- Job: turns a robot's head, and carries the pin that stops it at the end of its travel.
- Datum: the neck's axis, z up from the lower end of the spindle.
- Spindle: 24.97 mm, with a flat on its +x side, 11.7 mm from the axis and 8 mm high, centred at z = 11.
- Driving pinion: module 1, 20°, 35 teeth, from z = 0 to 6, its axis 45 mm away.
- A fixed plate starts at z = 16.5. It has a 33 mm hole on the axis and a curved slot, 5 mm wide, at 22 mm radius for a 4 mm stop pin. With the head straight, the pin stands in the slot's middle, on -y.
- The bearing above has an inner ring of 28.8 mm, underside at z = 20.5. Its 37 mm outer ring rests on the plate; the part comes under the inner ring, and so keeps the spindle from being drawn up.
- Peak torque: 6 N m.
- 120 a year.

A centre distance of 45 mm and 35 teeth on the pinion leave 55 teeth here. At 6 N m the tooth force is 6 / 0.0275 = 218 N. On a 6 mm face that bends the tooth with 218 / (6 × 0.41) = 89 MPa, which 6061-T6 bears well.

The hub is 51 mm across, just under the 52.5 mm root circle, so the hob can run out over it. It ends at z = 15.5, 1 mm below the fixed plate. It is wide enough for the reamed 4 mm hole of the stop pin at 22 mm radius.

Above the hub, a 28.5 mm collar passes through the plate and ends 0.05 mm under the bearing's inner ring, touching nothing that stands still.

A radial M4 thread at z = 11 takes a set screw onto the spindle's flat. The blank is turned, hobbed, then drilled.

The part in CadQuery (millimetres):

```python
"""Yaw gear."""

import math
import cadquery as cq


def polar(r, angle):
    return (r * math.cos(math.radians(angle)), r * math.sin(math.radians(angle)))


NECK_PLATE_T = 4
PLATE = 5
BEAM_T = PLATE
BEAM_Z = 1179
BEAM_TOP = BEAM_Z + BEAM_T
B6805 = (25, 37, 7, 28.8)
PILLAR = 60
NECK_PLATE_Z = BEAM_TOP + PILLAR
NECK_BASE = NECK_PLATE_Z + NECK_PLATE_T
MODULE = 1
GEAR_TEETH = 55
GEAR_T = 6
BACKLASH = 0.15
SERVO_EAR = 2.5
SERVO_HORN = 17
GEAR_Z = NECK_BASE + SERVO_EAR - SERVO_HORN - GEAR_T
GEAR_HUB = (25.5, 15.5)
GEAR_SCREW = 11
YAW_STOP_R = 22
YAW_PIN = (4, 20)


def bored(r, low, high, size=0.5):
    """A turned bore as (radius, z) rising, with a chamfer at each end."""
    return [(r + size, low), (r, low + size), (r, high - size), (r + size, high)]


def involute(teeth):
    """A spur gear's outline, 20 degrees, with a tooth on +x."""
    pitch = MODULE * teeth / 2
    base, root = pitch * math.cos(math.radians(20)), pitch - 1.25 * MODULE

    def half_angle(r):
        roll = [math.tan(a) - a for a in (math.radians(20), math.acos(min(base / r, 1)))]
        return math.degrees((math.pi * MODULE / 2 - BACKLASH) / (2 * pitch) + roll[0] - roll[1])

    radii = (root, pitch, pitch + MODULE + 0.05)
    flanks = [
        [polar(r, 360 * k / teeth + way * half_angle(r)) for r in radii[::-way]]
        for k in range(teeth)
        for way in (-1, 1)
    ]
    outline = cq.Workplane("XY").moveTo(*flanks[0][0])
    for flank, following in zip(flanks, flanks[1:]):
        outline = outline.threePointArc(*flank[1:]).lineTo(*following[0])
    return outline.threePointArc(*flanks[-1][1:]).close()


GEAR_H = NECK_BASE - GEAR_Z - 0.05
GEAR_R = MODULE * (GEAR_TEETH / 2 + 1)
GEAR_BLANK = [
    (GEAR_R, 0),
    (GEAR_R, GEAR_T),
    (GEAR_HUB[0], GEAR_T),
    GEAR_HUB,
    (14.25, GEAR_HUB[1]),
    (14.25, GEAR_H),
]
GEAR_BORE = bored(B6805[0] / 2, 0, GEAR_H)

tooth_gaps = (
    cq.Workplane("XY")
    .circle(GEAR_R + 1)
    .extrude(GEAR_T)
    .cut(involute(GEAR_TEETH).extrude(GEAR_T))
)

wheel = (
    cq.Workplane("XZ")
    .polyline([*GEAR_BLANK, *GEAR_BORE[::-1]])
    .close()
    .revolve(360, (0, 0, 0), (0, 1, 0))
    .cut(tooth_gaps)
)

# Threads stand at their major diameter.
screw_hole = (
    cq.Workplane("YZ", origin=(0, 0, GEAR_SCREW))
    .circle(4 / 2)
    .extrude(GEAR_HUB[0] + 1)
)
pin_hole = (
    cq.Workplane("XY", origin=(0, -YAW_STOP_R, -1))
    .circle(YAW_PIN[0] / 2)
    .extrude(GEAR_HUB[1] + 2)
)

result = wheel.cut(screw_hole).cut(pin_hole)
```
